Under a delivery drone, the cargo rack and two battery shelves hang from a pair of horizontal steel tubes. Each hanging point needs one of these parts.

Requirements:
- It is welded to the underside of a tube 10 mm across with a 1 mm wall.
- It offers an M5 bolt hole, its axis horizontal and square to the tube, 20 mm below the tube's axis.
- A 2 mm sheet bears on one face or the other, depending on the place. Both faces must be flat and free around the hole. A shelf's sheet reaches up to 4 mm below the tube.
- Load in a hard landing: 60 N downward under the rack; under a shelf 12 N, acting 43 mm out from the bolted face.
- Salt spray; painted together with the tubes.
- Eight per aircraft, 240 a year.

A flat tab does this job, and being symmetrical it serves on either face. It is laser cut from 3 mm S355, which welds to the steel tube.

The tab's top edge is straight. Across 3 mm the round tube falls away by only 0.2 mm at each face, so the edge needs no notch before it is welded.

It is 16 mm wide and 24 mm long, with a 5.5 mm hole 15 mm below the tube. That leaves about 10 mm between the bolt's head and the tube. A shelf's sheet covers all but the top 4 mm of the face, and there the weld must fit; legs of 2 mm do. At the hole the section is (16 − 5.5) × 3 = 31 mm², so 60 N gives 2 MPa. A shelf's 12 N × 45 mm bends it over 16 mm³, which gives 34 MPa. Strength doesn't set the size; the weld and the bolt's seat do. The lower corners are rounded to 6 mm.

CAD program (CadQuery, mm):

```python
"""Rack lug, drawn lying flat: +Y points up to the tube, and the origin is on one face, in the middle of the top edge, 5 mm below the tube's axis."""

import cadquery as cq

CLEAR = {3: 3.4, 4: 4.5, 5: 5.5, 6: 6.6}  # clearance holes, ISO 273 medium
PLATE_T = 3
LUG_W = 16
LUG_H = 24
LUG_HOLE = 15


result = (
    cq.Workplane("XY")
    .box(LUG_W, LUG_H, PLATE_T, centered=(True, True, False))
    .translate((0, -LUG_H / 2, 0))
    .edges("|Z and <Y")
    .fillet(6)
    .cut(cq.Workplane("XY").center(0, -LUG_HOLE).circle(CLEAR[5] / 2).extrude(PLATE_T))
)
```
